Two thin ball bearings carry the output of a robot gearbox, and their preload depends on a ring between the rear bearing's inner race and the shoulder of the plate it sits on. The race's end face runs from 91 to 96.2 mm in diameter, the plate's seat is 90.02 mm, relieved to 89.62 mm over the 0.9 mm before its 97 mm shoulder, and the gap between them is nominally 0.9 mm, to be matched to each gearbox. Thrust at the output reaches 2.6 kN; the ring runs in oil, and 2,500 are needed a year.

A die for a ring this large is hard to justify at 2,500 a year, so it is cut by laser from hardened spring-steel sheet. Both faces are then ground flat and parallel to the thickness measured for that gearbox, 0.9 mm as drawn.

The hole is 90.3 mm, which passes the seat with 0.14 mm all round and has 0.34 mm in the relief. The outside is 96 mm, so even when it lies to one side the ring stays within the plate's shoulder. When centred, its contact with the race covers π / 4 x (96² - 91²) = 734 mm². The full thrust presses on it with only 3.5 MPa.

The part in OpenSCAD (millimetres):

```openscad
// Main spacer.

$fn = 360;

outside = 96;
bore = 90.3;
thickness = 0.9;

eps = 0.01;

difference() {
    cylinder(d = outside, h = thickness);
    translate([0, 0, -eps])
        cylinder(d = bore, h = thickness + 2 * eps);
}
```
